Air for a small turbojet enters a drone's body at the left shoulder and must be led over a fuel tank into the engine bay. Coordinates in mm: x aft, y right of the centreline, z up.

- The intake's oval seat is at x 1240, centred on y -59, z 115. It is 124 × 58, plus 0.15 of glue all round, and 8 deep. Its long axis leans 28° from upright, with the top towards the centreline.
- The outlet must lie behind x 1320 and ahead of the engine, whose foremost point, the starter's tip, is at x 1378.
- The tank's roof is at z 55. Hoses and leads need 19 either side of the centreline.
- Flow: about 0.17 kg/s of cool air.
- 30 needed a year.

An oval that leans, narrows and shifts sideways is awkward in sheet. Sintered in PA12 it is one piece, and the air in it is cool.

The wall is 1.2 mm, since the duct carries only air pressure. It runs 95 mm, from x 1240 to 1335, which leaves 43 mm in front of the engine for the air to turn down into it.

Outside, the oval goes from 124 × 58 mm to 104 × 56 mm. The bore at the outlet is π × 50.8 × 26.8 = 4,280 mm², so 0.17 kg/s moves at about 33 m/s, slow enough to lose little pressure. The centre drops 9 mm and moves 5 mm inward along the way. The lowest point stays above z 58, clear of the tank's roof, and the inner side stays 19 mm from the centreline. The front end is bonded into the intake's seat.

The part in CadQuery (millimetres):

```python
"""Left duct."""

import cadquery as cq

DUCT = [(1240, 59, 115, 62, 29, 28), (1335, 54, 106, 52, 28, 28)]  # the intake's mouth and the duct's end, on the right side: x, y and z of the middle, long and short radius, lean from upright
DUCT_WALL = 1.2


def ovals(rows, grow=0):
    (x0, y0, z0, a0, b0, lean0), (x1, y1, z1, a1, b1, lean1) = rows
    return (
        cq.Workplane("YZ", origin=(x0, 0, 0))
        .moveTo(-y0, z0)
        .ellipse(a0 + grow, b0 + grow, rotation_angle=90 - lean0)
        .workplane(offset=x1 - x0)
        .moveTo(-y1, z1)
        .ellipse(a1 + grow, b1 + grow, rotation_angle=90 - lean1)
        .loft(combine=False)
    )


result = ovals(DUCT).cut(ovals(DUCT, -DUCT_WALL))
```
